Two loose spacers keep the wheels of a toy car's rear axle in place sideways. The axle is 2 mm steel wire. On one side, a spacer sits between a fixed steel bracket with a 2.15 mm hole and a wheel hub 5.2 mm across, whose face stands 2.6 mm from the bracket when the axle is centred; 0.4 mm of that must remain as play. On the other side, it fills 2.2 mm between a gear and the opposite hub. Hands push a wheel inward with up to 15 N, and children thread the spacers on without tools. The yearly need is 200,000.

Both places come to the same length: 2.6 mm less 0.4 mm of play, and the 2.2 mm between gear and hub. One part 2.2 mm long serves both, so these two can't be mixed up. The front axle's collars are longer, at 3.7 mm.

It should slip on and never grip, so the bore is 2.1 mm on the 2 mm wire, with a 0.3 mm lead-in at one end. The outside is 4.6 mm, which stays within the hub's face and is still large enough to pick up.

At the lead-in end about 10.9 mm² of face is left, so a 15 N push gives 1.4 MPa. Soft LDPE carries that, moulds cheaply and slides quietly on the steel bracket. The outside has 1 degree of draft to leave the mould. Either end may face the wheel.

The part in OpenSCAD (millimetres):

```openscad
// Collar.

$fn = 96;

PILOT_BORE = 2.1;  // the collars slip on with it, and it leads the shaft into each wheel and gear
LEAD_IN = 0.3;
END_PLAY = 0.8;  // of each axle, left when both of its wheels are pushed home
DRAFT = 1;
PLATE_W = 38;
EDGE_ROW = 16.5;
SHEET = 0.6;
LEG_IN = PLATE_W / 2 - EDGE_ROW;  // the leg is pushed against the plate's edge, which props it and keeps it from turning
HUB_BORE_L = 7.8;
AXLE_L = 63;
REAR_SHIFT = 1.5;  // the rear wheels stand toward the gears, so that the rim clears the pinion
COLLAR_D = 4.6;  // loose spacers between the hubs and the brackets or gear
THRUST_Y = EDGE_ROW + LEG_IN + SHEET + END_PLAY / 2;
HUB_Y = AXLE_L / 2 - HUB_BORE_L;
FRONT_COLLAR_L = HUB_Y - THRUST_Y;
COLLAR_L = FRONT_COLLAR_L - REAR_SHIFT;
eps = 0.01;

// The room of a bore, with a lead-in where the shaft enters.
module pilot_bore(start, end) {
    r = PILOT_BORE / 2;
    rotate_extrude()
        polygon([
            [0, start - eps],
            [r + LEAD_IN + eps, start - eps],
            [r, start + LEAD_IN],
            [r, end + eps],
            [0, end + eps]
        ]);
}

module collar(length) {
    difference() {
        cylinder(h = length, r1 = COLLAR_D / 2, r2 = COLLAR_D / 2 - length * tan(DRAFT));
        pilot_bore(0, length);
    }
}

collar(COLLAR_L);
```
